A straight dip tube, 6 mm outside and 3 mm inside, hangs 80 mm from the axis of a culture vessel and ends 416 mm below the lid; this part continues it to the floor, so that at most 0.15 L stays behind when the vessel is emptied. The floor is dished to a 160 mm radius, with its lowest point on the axis, 471 mm below the lid. The tube can be drawn up past impellers of 39 mm radius on that axis, and the foot must not touch them. Culture, detergent and steam at 121 °C surround it; the yearly run is 300.

Under the tube the dished floor is 21 mm higher than in the middle. A straight extension would leave everything below that level: π × 21.4² × (480 − 21.4) / 3 = 0.22 L, more than the 0.15 L allowed. So the foot has to reach inward.

It is bent from the same 6 mm tube with a 3 mm bore, in 316L, and butt-welded to the dip tube, so the passage keeps its size.

Below 12 mm of straight tube it turns by 60° on an 18 mm radius, three times its diameter, and runs on for 29 mm. This carries the mouth 34 mm inward and 42 mm down. Its lower edge then stands about 3 mm off the floor, so liquid can get in.

The mouth stays at least 44 mm from the axis, 5 mm outside the impellers, and the tube can be drawn up past them. How much really stays behind is to be tested.

CAD program (CadQuery, mm):

```python
"""Dip foot. Hangs from the origin, which is the dip tube's lower end, 416 mm below the lid, and bends toward -x, where the vessel's axis lies."""

from math import cos, radians, sin
import cadquery as cq

DIP_D = 6
FOOT_TOP, FOOT_BEND, FOOT_ANGLE, FOOT_RUN = 12, 18, 60, 29  # it takes the dip tube to the floor, outside the impellers' circle


def polar(r, angle):
    return r * cos(radians(angle)), r * sin(radians(angle))


mid_x, mid_z = polar(FOOT_BEND, FOOT_ANGLE / 2)
end_x, end_z = polar(FOOT_BEND, FOOT_ANGLE)
down, inward = polar(FOOT_RUN, FOOT_ANGLE)
path = (
    cq.Workplane("XZ")
    .moveTo(0, 0)
    .lineTo(0, -FOOT_TOP)
    .threePointArc((mid_x - FOOT_BEND, -FOOT_TOP - mid_z), (end_x - FOOT_BEND, -FOOT_TOP - end_z))
    .line(-inward, -down)
)
foot = cq.Workplane("XY").circle(DIP_D / 2).circle(DIP_D / 4).sweep(path)

result = foot
```
